Front end piece of a servo motor: it bolts to the machine and carries the front bearing. Datum: mounting face, z = 0, plus toward the shaft end; y up.

- Machine: 140 mm square, pilot 110 j6 x 3.5, four 11 mm holes on a 165 circle
- Shaft seal 52 x 7, inner face at z -11
- Bearing 62 x 16, front face at z -17, free to slide; a spring 3 mm high presses on it with 300 N
- Housing: face at z -14, bore 120; four M6 screws at (±56, ±38), ends at z -5; a 4 mm dowel at (38, 56), end at z -10
- Winding ends lie outside 87 mm diameter from z -30 back; the rotor starts at z -37
- 1,250 N radial on the bearing, 43 Nm to the machine
- Dust and water jets (IP65), about 100 °C
- 6,000 a year

The piece needs a stiff path from bearing to bolts, but little metal between. At 6,000 a year I die cast it in A380 and turn only its joint faces and seats.

The bearing sits in a boss 72 mm across, which leaves a 5 mm wall and passes inside the winding. It ends at z -35, 2 mm short of the rotor. A floor 3.5 mm thick joins it to the plate, with eight ribs in front and eight behind to stiffen it. The back of the plate is cored out round the screw bosses, so walls stay even.

The 62 mm seat is 0.02 mm over size, so the outer ring slides under its spring. A 7 mm spigot centres the housing and carries an O-ring groove: 1.5 mm cord in 1.15 mm is squeezed 23%.

The M6 threads run 10.5 mm deep. The screws engage 9 mm, one and a half diameters, which suits aluminium. The blind holes stop about 1 mm under the mounting face, so no water gets in there.

The part in build123d (millimetres):

```python
"""Flange."""

from functools import cache
from math import cos, dist, radians, sin, tan
from build123d import *

STOCK = 0.5  # on the machined faces of die castings
DRAFT_OUT = 1.5
DRAFT_IN = 3
CAST_R = 0.8
LEAD = 0.5  # lead-in chamfer
PLAY = 0.04  # comes off a spigot
PITCH = {3: 0.5, 4: 0.7, 6: 1, 8: 1.25, 12: 1, 16: 1.5, 20: 1.5}
CORED = {4: (3, 8), 6: (4.6, 11)}  # diameter and depth of the cast lead for a tapped hole
DRILL_POINT = 140
GROOVE_DEPTH = 1.15
GROOVE_W = 2.2
FLANGE, FLANGE_T, FLANGE_R = 140, 14, 10
BOLT_CIRCLE, BOLT_HOLE = 165, 11
PILOT_D, PILOT_H = 110, 3.5
RECESS_D, RECESS_DEPTH, FLANGE_FLOOR = 99, 9, 3.5
FLANGE_RIM, FLANGE_POCKET, BOLT_SEAT = 2.8, -4.5, 19
HUB_D, HUB_SUNK = 60, 2
RIBS, RIB_W, RIB_SUNK = 8, 2.4, 3
SEAL_D = 52
SEAL_AT = -11
SEAL_LIP_D = 44
FRONT_BEARING = (30, 62, 16)
FRONT_BEARING_AT = -17
WAVE_H = 3
FRONT_BOSS_D, FRONT_BOSS_AT = 72, -35
FRONT_SPIGOT_D, FRONT_SPIGOT_BORE, SPIGOT_L = 120, 113, 7
TIE_X = 56
TIE_Y = 38
TIE_THREAD = 10.5
TIES = [(i * TIE_X, j * TIE_Y) for i, j in ((1, 1), (-1, 1), (-1, -1), (1, -1))]
DOWEL = (TIE_Y, TIE_X)
DOWEL_D = 4
DOWEL_HOLE = 6


def lean(depth, angle):
    """How far a drafted wall moves over its depth."""
    return depth * tan(radians(angle))


def polar(r, angle):
    return r * cos(radians(angle)), r * sin(radians(angle))


def outline(points, plane=Plane.XY):
    """A sketch through corners (x, y) or (x, y, radius)."""
    with BuildSketch() as sketch:
        with BuildLine():
            Polyline([p[:2] for p in points], close=True)
        make_face()
        for radius in sorted({p[2] for p in points if len(p) == 3}):
            fillet([v for v in sketch.vertices() if any(p[2:] == (radius,) and dist(p[:2], (v.X, v.Y)) < 1e-6 for p in points)], radius)
    face = sketch.face()
    return plane * (face if face.normal_at().Z > 0 else -face)


def section(points):
    """Half of a round piece, through corners (r, z), to be revolved about z."""
    return outline(points, Plane.XZ)


def band(inner, outer, z0, z1):
    """The section of a plain ring between two diameters."""
    return section([(inner / 2, z0), (outer / 2, z0), (outer / 2, z1), (inner / 2, z1)])


def extrude_drafted(sketch=None, *, amount, taper, mode=Mode.ADD):
    """An extrusion along z whose walls lean in by taper, or out if it is negative, as true planes and cones."""
    prisms = extrude(sketch, amount=amount, mode=Mode.PRIVATE)
    way = Axis((0, 0, 0), (0, 0, amount))
    foot = Plane((0, 0, prisms.vertices().sort_by(way)[0].Z), z_dir=way.direction)
    add([prism.draft(prism.faces().filter_by(Axis.Z, reverse=True), foot, taper) for prism in prisms.solids()], mode=mode)


def around(sketch, count):
    """Copies of a sketch, evenly spaced about z."""
    return Sketch([sketch.rotate(Axis.Z, 360 / count * k) for k in range(count)])


def drill_tip(d):
    return d / 2 / tan(radians(DRILL_POINT / 2))


def drill_depth(d, thread):
    """Depth of the full core diameter under a blind thread."""
    return thread + 1.6 * PITCH[d]


@cache
def tapped_hole(d, thread):
    """A blind tapped hole, from z = 0 down."""
    core, depth = d - PITCH[d], drill_depth(d, thread)
    with BuildPart() as hole:
        revolve(section([(0, 0), (d / 2, 0), (d / 2, -thread), (core / 2, -thread), (core / 2, -depth), (0, -depth - drill_tip(core))]), Axis.Z)
    return hole.part


@cache
def dowel_hole(d):
    """A blind reamed hole, from z = 0 down."""
    pilot, depth = DOWEL_D - 0.2, DOWEL_HOLE + 0.6
    with BuildPart() as hole:
        revolve(section([(0, 0), (d / 2 + 0.3, 0), (d / 2, -0.3), (d / 2, -DOWEL_HOLE), (pilot / 2, -DOWEL_HOLE), (pilot / 2, -depth), (0, -depth - drill_tip(pilot))]), Axis.Z)
    return hole.part


@cache
def core_pin(d, depth, angle=2):
    """A cored blind hole, from z = 0 down."""
    with BuildPart() as pin:
        with BuildSketch():
            Circle(d / 2)
        extrude_drafted(amount=-depth, taper=angle)
    return pin.part


def upward(points, z):
    """Places on the level z for holes that run up from it."""
    return [Location((*p, z), (180, 0, 0)) for p in points]


def spigot(d, root, tip):
    """The turned outline of a spigot, from its tip to its root."""
    r, way = (d - PLAY) / 2, 1 if tip > root else -1
    return [(r - LEAD, tip), (r, tip - way * LEAD), (r, root)]


def ring_groove(d, middle):
    """The section of the O-ring groove in a spigot that enters a bore d."""
    return band(d - 2 * GROOVE_DEPTH, d + 1, middle - GROOVE_W / 2, middle + GROOVE_W / 2)


FLANGE_PARTING = -FLANGE_T - STOCK
FRONT_SEAT_R = FRONT_BEARING[1] / 2 + 0.01  # H6: the outer ring slides
FLANGE_FACE = [(RECESS_D / 2 - 1, PILOT_H), (PILOT_D / 2 - LEAD, PILOT_H), (PILOT_D / 2, PILOT_H - LEAD), (PILOT_D / 2, 0), (FLANGE * 0.7, 0)]
FLANGE_SEAL_SEAT = [(HUB_D / 2 + 1, -HUB_SUNK), (SEAL_D / 2 + LEAD, -HUB_SUNK), (SEAL_D / 2, -HUB_SUNK - 1), (SEAL_D / 2, SEAL_AT), (SEAL_LIP_D / 2 - 1, SEAL_AT)]
FLANGE_BACK = [(FRONT_SPIGOT_BORE / 2 - 1, -FLANGE_T - SPIGOT_L), *spigot(FRONT_SPIGOT_D, -FLANGE_T, -FLANGE_T - SPIGOT_L), (FLANGE * 0.7, -FLANGE_T)]
FLANGE_BEARING_SEAT = [(FRONT_BOSS_D / 2 + 1, FRONT_BOSS_AT), (FRONT_SEAT_R + 1, FRONT_BOSS_AT), (FRONT_SEAT_R, FRONT_BOSS_AT + 1), (FRONT_SEAT_R, FRONT_BEARING_AT + WAVE_H),
                       (SEAL_LIP_D / 2, FRONT_BEARING_AT + WAVE_H), (SEAL_LIP_D / 2, SEAL_AT + 1)]
FLANGE_GROOVE_Z = -FLANGE_T - SPIGOT_L / 2
BOLTS = [polar(BOLT_CIRCLE / 2, 45 + 90 * k) for k in range(4)]


@cache
def flange_pockets():
    """The hollow between the spigot, the plate's rim and the bosses."""
    parting, depth = Plane.XY.offset(FLANGE_PARTING), FLANGE_POCKET - FLANGE_PARTING
    with BuildPart() as pockets:
        with BuildSketch(parting):
            RectangleRounded(FLANGE - 2 * FLANGE_RIM, FLANGE - 2 * FLANGE_RIM, FLANGE_R - FLANGE_RIM)
        extrude_drafted(amount=depth, taper=DRAFT_IN)
        for places, r in (([(0, 0)], FRONT_SPIGOT_D / 2 + 2.8), (TIES, 6), ([DOWEL], 5.4)):
            with BuildSketch(parting), Locations(*places):
                Circle(r)
            extrude_drafted(amount=depth, taper=-DRAFT_IN, mode=Mode.SUBTRACT)
        with BuildSketch(parting), GridLocations(*[2 * BOLTS[0][0] + BOLT_SEAT] * 2, 2, 2):
            RectangleRounded(2 * BOLT_SEAT, 2 * BOLT_SEAT, BOLT_SEAT / 2)
        extrude_drafted(amount=depth, taper=-DRAFT_IN, mode=Mode.SUBTRACT)
        fillet(pockets.edges().group_by(Axis.Z)[-1], CAST_R)
    return pockets.part


@cache
def flange_casting():
    top, back, floor = PILOT_H + STOCK, -FLANGE_T - SPIGOT_L - STOCK, -RECESS_DEPTH - FLANGE_FLOOR
    boss_end, hub_top, wave_seat = FRONT_BOSS_AT - STOCK, -HUB_SUNK + STOCK, FRONT_BEARING_AT + WAVE_H - STOCK
    pocket_floor, groove_r, lip_r = FLANGE_POCKET, RECESS_D / 2 + 3, SEAL_LIP_D / 2 - STOCK
    with BuildPart() as flange:
        with BuildSketch(Plane.XY.offset(FLANGE_PARTING)):
            RectangleRounded(FLANGE, FLANGE, FLANGE_R)
        extrude_drafted(amount=FLANGE_T + 2 * STOCK, taper=DRAFT_OUT)
        # Pilot and spigot
        revolve(section([(0, top), (PILOT_D / 2 + STOCK, top), (PILOT_D / 2 + STOCK + lean(top, DRAFT_IN), 0), (0, 0)]), Axis.Z)
        revolve(section([(0, back), (FRONT_SPIGOT_D / 2 + STOCK, back), (FRONT_SPIGOT_D / 2 + STOCK + lean(SPIGOT_L, DRAFT_OUT), -FLANGE_T), (0, -FLANGE_T)]), Axis.Z)
        # Hollow back and bearing boss
        revolve(section([(0, back), (FRONT_SPIGOT_BORE / 2, back), (FRONT_SPIGOT_BORE / 2 - lean(pocket_floor - back, 2), pocket_floor, 1.2), (groove_r, pocket_floor, 1.2),
                         (groove_r - lean(pocket_floor - floor, DRAFT_IN), floor, 2), (0, floor)]), Axis.Z, mode=Mode.SUBTRACT)
        revolve(section([(0, boss_end), (FRONT_BOSS_D / 2, boss_end), (FRONT_BOSS_D / 2 + lean(floor - boss_end, DRAFT_OUT), floor), (0, floor)]), Axis.Z)
        # Front recess round the hub, and the cored bore
        revolve(section([(0, top), (RECESS_D / 2, top), (RECESS_D / 2 - lean(top + RECESS_DEPTH, DRAFT_IN), -RECESS_DEPTH, 1.5),
                         (HUB_D / 2 + lean(hub_top + RECESS_DEPTH, DRAFT_IN), -RECESS_DEPTH, 1), (HUB_D / 2, hub_top), (SEAL_D / 2 - 0.3, hub_top),
                         (SEAL_D / 2 - 0.8, SEAL_AT + STOCK), (lip_r, SEAL_AT + STOCK), (lip_r - 0.15, floor), (lip_r, wave_seat),
                         (FRONT_SEAT_R - 1, wave_seat), (FRONT_SEAT_R - 0.3, boss_end), (0, boss_end)]), Axis.Z, mode=Mode.SUBTRACT)
        # Ribs in the recess
        root = RIB_W + 2 * lean(RECESS_DEPTH + 1 - RIB_SUNK, DRAFT_IN)
        rib = outline([(-root / 2, -RECESS_DEPTH - 1), (root / 2, -RECESS_DEPTH - 1), (RIB_W / 2, -RIB_SUNK, 0.6), (-RIB_W / 2, -RIB_SUNK, 0.6)], Plane.YZ.offset(HUB_D / 2 - 1))
        extrude(around(rib, RIBS), amount=(RECESS_D - HUB_D) / 2 + 2)
        # Ribs behind them
        rib = outline([(-1.7, floor + 1), (-1.3, floor - 6.5, 0.6), (1.3, floor - 6.5, 0.6), (1.7, floor + 1)], Plane.YZ.offset(FRONT_BOSS_D / 2 - 1))
        web = outline([(-1.7, floor + 1), (1.7, floor + 1), (2.1, pocket_floor + 1), (-2.1, pocket_floor + 1)], Plane.YZ.offset(groove_r - 2))
        extrude(around(rib, RIBS), amount=(FRONT_SPIGOT_BORE - FRONT_BOSS_D) / 2 + 2)
        extrude(around(web, RIBS), amount=FRONT_SPIGOT_BORE / 2 - groove_r + 3)
        # Cored back of the plate, and cored holes
        add(flange_pockets(), mode=Mode.SUBTRACT)
        with Locations(*upward(TIES, FLANGE_PARTING)):
            add(core_pin(*CORED[6]), mode=Mode.SUBTRACT)
        with Locations(*upward([DOWEL], FLANGE_PARTING)):
            add(core_pin(CORED[4][0], DOWEL_HOLE + 1), mode=Mode.SUBTRACT)
        with BuildSketch(Plane.XY.offset(FLANGE_PARTING)), Locations(*BOLTS):
            Circle(BOLT_HOLE / 2 - 0.3)
        extrude_drafted(amount=FLANGE_T + 2 * STOCK, taper=2.5, mode=Mode.SUBTRACT)
    return flange.part


def beyond(path, z):
    """The section between a turned outline and the level z: what the tool takes away."""
    return section([*path, (path[-1][0], z), (path[0][0], z)])


def bore(path, z):
    """The section inside a bored outline whose mouth opens toward the level z."""
    return section([*path, (0, path[-1][1]), (0, z), (path[0][0], z)])


with BuildPart() as flange:
    add(flange_casting())
    revolve(beyond(FLANGE_FACE, PILOT_H + 2), Axis.Z, mode=Mode.SUBTRACT)
    revolve(bore(FLANGE_SEAL_SEAT, 0), Axis.Z, mode=Mode.SUBTRACT)
    revolve(beyond(FLANGE_BACK, FRONT_BOSS_AT), Axis.Z, mode=Mode.SUBTRACT)
    revolve(bore(FLANGE_BEARING_SEAT, FRONT_BOSS_AT - 2), Axis.Z, mode=Mode.SUBTRACT)
    revolve(ring_groove(FRONT_SPIGOT_D, FLANGE_GROOVE_Z), Axis.Z, mode=Mode.SUBTRACT)
    with Locations(*BOLTS):
        Hole(BOLT_HOLE / 2)
    with Locations(*upward(TIES, -FLANGE_T)):
        add(tapped_hole(6, TIE_THREAD), mode=Mode.SUBTRACT)
    with Locations(*upward([DOWEL], -FLANGE_T)):
        add(dowel_hole(DOWEL_D + 0.05), mode=Mode.SUBTRACT)

result = flange.part
```
